On an X-ray stand a corrugated hose, 110 mm across, hangs beside a curved beam and sweeps over its back as the beam turns. A smooth guard must let the hose slide across without catching, and hold it at least 80 mm off the beam.

The guard stands in two upright sockets, 140 mm apart between centres. Each has a bore of 16.5 mm, with its floor 28 mm and its mouth 50 mm above the beam, and an M6 set screw in its side, 41 mm above the beam, to clamp what stands in it. Allow for a push of 200 N from any side. Staff see and touch the guard, and it is wiped with disinfectant every day. The yearly need is 150.

A hose that slides needs a round, continuous edge, so the guard is a single hoop bent from 16 mm round bar. It fits the sockets directly, and their set screws, which bear on the straight legs, keep it from sliding out as the beam turns. Stainless steel 304 stands the disinfectant and can be polished, which leaves no paint for the hose to rub off.

The hoop's centreline rises to 85 mm, so the hose rides on its top at 93 mm. The corners are bent to a radius of 32 mm, twice the bar's diameter, and lead the hose on from either end. Each leg is straight from 28 to 53 mm. It fills the whole 22 mm of socket, and the bend starts 3 mm above the mouth.

Strength is no issue. Half of 200 N, on a leg that stands 35 mm out of its socket, bends it with about 9 MPa, and all of it on the middle of the 140 mm span with at most 17 MPa. The socket bore sets the diameter.

The part in build123d (millimetres):

```python
"""Deflector rod."""

from build123d import *

DEFLECTOR_HALF, DEFLECTOR_ROD, DEFLECTOR_RISE, DEFLECTOR_BEND = 70, 16, 85, 32
CONE_SOCKET = 28
DEFLECTOR_PATH = [(0, -DEFLECTOR_HALF, CONE_SOCKET), (0, -DEFLECTOR_HALF, DEFLECTOR_RISE), (0, DEFLECTOR_HALF, DEFLECTOR_RISE), (0, DEFLECTOR_HALF, CONE_SOCKET)]
corners = DEFLECTOR_PATH
bend = DEFLECTOR_BEND
d = DEFLECTOR_ROD
wall = 0

with BuildPart() as tube:
    with BuildLine() as path:
        FilletPolyline(*corners, radius=bend)
    with BuildSketch(Plane(corners[0], z_dir=Vector(corners[1]) - Vector(corners[0]))):
        Circle(d / 2)
        if wall:
            Circle(d / 2 - wall, mode=Mode.SUBTRACT)
    sweep(path=path.line)

result = tube.part
```
